- Sliding cover and upper jaw of a remote's phone clamp. Datum: remote's middle, z from the table, y away from the pilot, clamp shut.
- It slides on a flap 22.6 mm wide, top at z 27, by 23 mm toward -y. From y 18.2 to the hinge strip the flap is 29.8 mm wide, but as far as y 22 the added width reaches only z 25, under the springs' eyes. The flap's slot is 4.3 mm wide, y -33 to 14.
- A keeper plate below the slot, top at z 25.4, has 1.8 mm pegs at (0, -8) and (0, 12).
- Two springs at x ±13.2, z 25.55 run from y 20 to -30. Each pulls 3.0 N shut and 6.7 N fully drawn; the eyes are 2.2 mm inside.
- Phone: 70 to 78 mm wide, 8.5 mm thick, lying against z 24. The flap's fixed ledge is at y 25.3.
- Shut, the jaw must latch under the case's rim at y -38, z 13, and let go after 3 mm.
- The flap's hinge strip starts at y 27.2. 200,000 a year.

Cover, jaw and latch become one ABS moulding. It is a shallow lid, 32.4 mm wide with a 1.1 mm roof, and its near end turns down as the jaw. With the jaw at y -38.4 the clamp spans 63.7 mm shut and 86.7 mm drawn, enough for every phone asked for.

The jaw ends in a lip that reaches in 1.2 mm at z 12.9. Open, it hooks over the phone's edge, with 11 mm of room for 8.5. Shut, the same lip latches under the case's rim. A window in the roof lets the mould form the lip's upper side without a slide.

Two 4 mm pins run in the flap's slot and take the keeper's pegs for welding. The spring posts are only 1.6 mm thick. Unbraced, 6.7 N at 1.55 mm gives 26 MPa at the root. A rib that stops just short of the spring's eye cuts the free length to 0.35 mm and the stress to 6 MPa.

CAD program (FreeCAD, mm):

```python
"""Phone holder. The cover that slides on the flap, with the upper jaw."""

import FreeCAD as App
import Part
from FreeCAD import Vector
from math import radians, sqrt, tan

WALL = 1.2
DRAFT = 1.0
PIN_DRAFT = 0.6
PLAY = 0.2
STUB = 4
REMOTE_TOP = 24
HOLDER_HALF, HOLDER_ENDS, HOLDER_BAND, HOLDER_TOP, HOLDER_GROOVE = 16.2, (-40.2, 27), (-16.5, 16.5), 28.2, (-35.6, -31.3)
HOLDER_PINS = [(0, -8), (0, 12)]
JAW_Y = -38.4
JAW_LIP = 12.9
LIP = 1.2
LIP_HALF = 8.5
FLAP_TOP = 27
SPRING_WIRE = 0.4
SPRING_X = 13.2
SPRING_Z = 25.55
SPRING_POSTS = (-30, 20)
SPRING_POST = 1.6
SPRING_RIB, SPRING_RIB_Z = (1.1, 4), SPRING_Z + SPRING_WIRE / 2 + 0.15  # braces each post of the holder as far as the spring's eye


def between(x0, x1, y0, y1, r=0):
    """A rectangle by its sides and corner radius."""
    return x0, x1, y0, y1, r


def rect(width, length, x=0, y=0, r=0):
    return between(x - width / 2, x + width / 2, y - length / 2, y + length / 2, r)


def outline(rectangle, z=0, by=0):
    """The wire around a rectangle with rounded corners, moved inward, at height z."""
    x0, x1, y0, y1, r = rectangle
    x0, x1, y0, y1 = x0 + by, x1 - by, y0 + by, y1 - by
    points = [Vector(x0, y0, z), Vector(x1, y0, z), Vector(x1, y1, z), Vector(x0, y1, z)]
    if not r:
        return Part.makePolygon(points + points[:1])
    r = max(r - by, 0.2)
    corners = []
    for at, u in zip(points, (Vector(0, 1, 0), Vector(-1, 0, 0), Vector(0, -1, 0), Vector(1, 0, 0))):
        v = Vector(u.y, -u.x, 0)
        corners.append((at + u * r, at + (u + v) * (r * (1 - sqrt(0.5))), at + v * r))
    edges = []
    for corner, following in zip(corners, corners[1:] + corners[:1]):
        edges.append(Part.Arc(*corner).toShape())
        edges.append(Part.LineSegment(corner[-1], following[0]).toShape())
    return Part.Wire(edges)


def lean(height, draft=DRAFT):
    return abs(height) * tan(radians(draft))


def stack(rectangle, levels):
    """An outline lofted through levels of (height, inset)."""
    return Part.makeLoft([outline(rectangle, z, by) for z, by in levels], True, True)


def pad(rectangle, z0, z1, draft=DRAFT, by=0):
    """An outline extruded from z0 to z1; it narrows toward z1 by the draft."""
    return stack(rectangle, [(z0, by), (z1, by + lean(z1 - z0, draft))])


def post(spots, diameter, z0, z1):
    """Round bosses or holes from z0 to z1."""
    return [Part.makeCylinder(diameter / 2, abs(z1 - z0), Vector(x, y, min(z0, z1))) for x, y in spots]


def side_profile(points, x0, x1):
    """An outline of (y, z) extruded across, from x0 to x1."""
    corners = [Vector(x0, y, z) for y, z in points]
    return Part.Face(Part.makePolygon(corners + corners[:1])).extrude(Vector(x1 - x0, 0, 0))


KEEPER_TOP = REMOTE_TOP + PLAY + WALL
KEEPER_PEG = 1.9
HOLDER_CEILING = FLAP_TOP + 0.1
JAW_FOOT = JAW_LIP - 1.7


def lip_window(face, lip, way):
    """The room over a lip, which the mould reaches through a window. The jaw's face looks toward that sign of y."""
    top, slant = HOLDER_TOP + 1, lean(HOLDER_TOP + 1 - lip, PIN_DRAFT)
    foot = [(face, lip), (face + way * LIP, lip - 0.7), (face + way * 2.6, lip - 0.7)]
    sides = [(face + way * (2.6 + slant), top), (face - way * slant, top)]
    window = side_profile(foot + sides, -LIP_HALF - 1, LIP_HALF + 1)
    return window.common(pad(rect(2 * LIP_HALF, 10, 0, face), lip - 0.7, top, -PIN_DRAFT))


def holder_room():
    return pad(between(1.1 - HOLDER_HALF, HOLDER_HALF - 1.1, JAW_Y, HOLDER_ENDS[1] + 1), REMOTE_TOP, HOLDER_CEILING)


(near, far), (start, end) = HOLDER_ENDS, HOLDER_GROOVE
holder = stack(between(-HOLDER_HALF, HOLDER_HALF, near, far, 0.8), [(REMOTE_TOP, 0), (HOLDER_TOP - 0.5, 0.07), (HOLDER_TOP, 0.5)])
for land in ((near + 0.6, start), (end, end + 1.5), HOLDER_BAND):
    holder = holder.fuse(pad(between(0.6 - HOLDER_HALF, HOLDER_HALF - 0.6, *land), HOLDER_TOP, HOLDER_TOP + 0.3, draft=30))
holder = holder.cut(holder_room())
holder = holder.fuse(pad(between(-HOLDER_HALF, HOLDER_HALF, near, JAW_Y, 0.6), REMOTE_TOP, JAW_FOOT, draft=PIN_DRAFT))
holder = holder.fuse(pad(between(-LIP_HALF, LIP_HALF, JAW_Y - 0.6, JAW_Y - 0.1 + LIP), JAW_LIP, JAW_FOOT, draft=PIN_DRAFT, by=0.05))
holder = holder.removeSplitter()
holder = holder.cut(lip_window(JAW_Y - 0.15, JAW_LIP, 1))  # the window over the lip
holder = holder.fuse(post(HOLDER_PINS, STUB, HOLDER_CEILING, KEEPER_TOP))
holder = holder.cut(post(HOLDER_PINS, KEEPER_PEG + 0.1, KEEPER_TOP, HOLDER_CEILING))
holder = holder.fuse(post([(side * SPRING_X, SPRING_POSTS[0]) for side in (-1, 1)], SPRING_POST, HOLDER_CEILING, REMOTE_TOP + 0.1))
for side in (-1, 1):
    holder = holder.fuse(pad(rect(*SPRING_RIB, side * SPRING_X, SPRING_POSTS[0]), HOLDER_CEILING, SPRING_RIB_Z, draft=PIN_DRAFT))

result = holder.removeSplitter()
Part.show(result)
```
